Between a gripper's vacuum chamber and the foam that touches the packs, this plate spreads the vacuum over a 196 × 150 mm face with 5 mm corners. From the face's centre, four M5 studs with hand knobs hold it at (±70, ±48) mm, stops 8 mm across bear on its top there and at (±28, ±42) mm, a seal 14 mm across lies round each stud under a boss of the chamber, the chamber's 4 mm wall seals along its edge, and the foam glued below can have wells up to 18 mm wide wherever the plate wants them. It must lift 1 kg and carry it sideways, each at 100 m/s², with 0.6 bar of vacuum from a 12 mm hose, even when some wells are uncovered, add as little weight as possible, and be made 300 times a year.

An 18 mm well pulls 254 mm² × 0.06 MPa = 15 N, and lifting takes 110 N, so eight covered wells are enough for the lift alone. Sideways, friction must hold the pack: at a coefficient of 0.5 that takes 100 N / 0.5 + 10 N = 210 N, so a pack must cover fourteen wells to be carried at full acceleration. A 28 mm grid of 6 by 5 fits the face; the four places next to the studs are left out, which gives 26.

Each cell has a 1 mm nozzle. All 26 open together have 20 mm² against the hose's 113 mm², so the nozzles and not the hose limit the leak. How many wells may lie open depends on the vacuum source.

The plate is 8 mm ABS, cut to outline and then drilled. Above each nozzle it is hollowed 25 mm wide and 6 mm deep, which saves about 80 g and leaves a 2 mm floor. Ribs of 3 mm remain between cells. The grid is placed so that the stops at (±28, ±42) stand between four hollows, on full thickness.

ABS is too soft for threads that are opened often, so four 6 mm holes take M5 metal inserts.

The part in build123d (millimetres):

```python
"""Suction plate."""

import math
from build123d import *

GRIPPER, GRIPPER_CORNER = (196, 150), 5
SUCTION_T = 8
KNOBS = [(x, y) for x in (-70, 70) for y in (-48, 48)]
KNOB_BOSS = 14
INSERT_D = 6
SUCTION_GRID = (28, 28, 6, 5)
SUCTION_HOLE = (25, 6)
NOZZLE = 1  # throttles each cell, so that open cells don't break the vacuum


def corners_of(size, about=(0, 0)):
    return [(about[0] + i * size[0] / 2, about[1] + j * size[1] / 2) for i, j in ((-1, -1), (1, -1), (1, 1), (-1, 1))]


DOWN = (Align.CENTER, Align.CENTER, Align.MAX)


def bends_of(corners, grow=0):
    """For each corner of an anticlockwise polygon grown by grow: where its arc starts, its middle, its end, and its radius (negative if hollow)."""
    out = []
    for before, (x, y, radius), after in zip(corners[-1:] + corners[:-1], corners, corners[1:] + corners[:1]):
        here = Vector(x, y)
        a, b = (here - Vector(*before[:2])).normalized(), (Vector(*after[:2]) - here).normalized()
        turn = math.atan2(a.cross(b).Z, a.dot(b))
        outward = Vector(a.Y + b.Y, -a.X - b.X).normalized()
        here += outward * (grow / math.cos(turn / 2))
        radius = math.copysign(max(radius + (grow if turn > 0 else -grow), 1), turn) if radius else 0
        leg = radius * math.tan(turn / 2)
        out.append((here - a * leg, here - outward * (radius / math.cos(turn / 2) - radius), here + b * leg, radius))
    return out


def outline(corners, z=0, grow=0):
    """A polygon with rounded corners, at height z."""
    bends, edges = bends_of(corners, grow), []
    for (start, middle, end, radius), following in zip(bends, bends[1:] + bends[:1]):
        edges += [Edge.make_three_point_arc(start, middle, end)] if radius else []
        edges.append(Edge.make_line(end, following[0]))
    return Pos(0, 0, z) * Face(Wire(edges))


def top(points, z):
    """Places on a face that looks up."""
    return [Pos(x, y, z) for x, y in points]


def holes(places, d, depth):
    with Locations(*places):
        Cylinder(d / 2, depth, align=DOWN, mode=Mode.SUBTRACT)


GRIPPER_OUTLINE = [(*c, GRIPPER_CORNER) for c in corners_of(GRIPPER)]
SUCTION_AT = [(x, y) for x, y, _ in (place.position for place in GridLocations(*SUCTION_GRID)) if min(math.dist((x, y), knob) for knob in KNOBS) > KNOB_BOSS]

with BuildPart() as p:
    extrude(outline(GRIPPER_OUTLINE), SUCTION_T)
    holes(top(SUCTION_AT, SUCTION_T), *SUCTION_HOLE)
    holes(top(SUCTION_AT, SUCTION_T), NOZZLE, SUCTION_T)
    holes(top(KNOBS, SUCTION_T), INSERT_D, SUCTION_T)

result = p.part
```
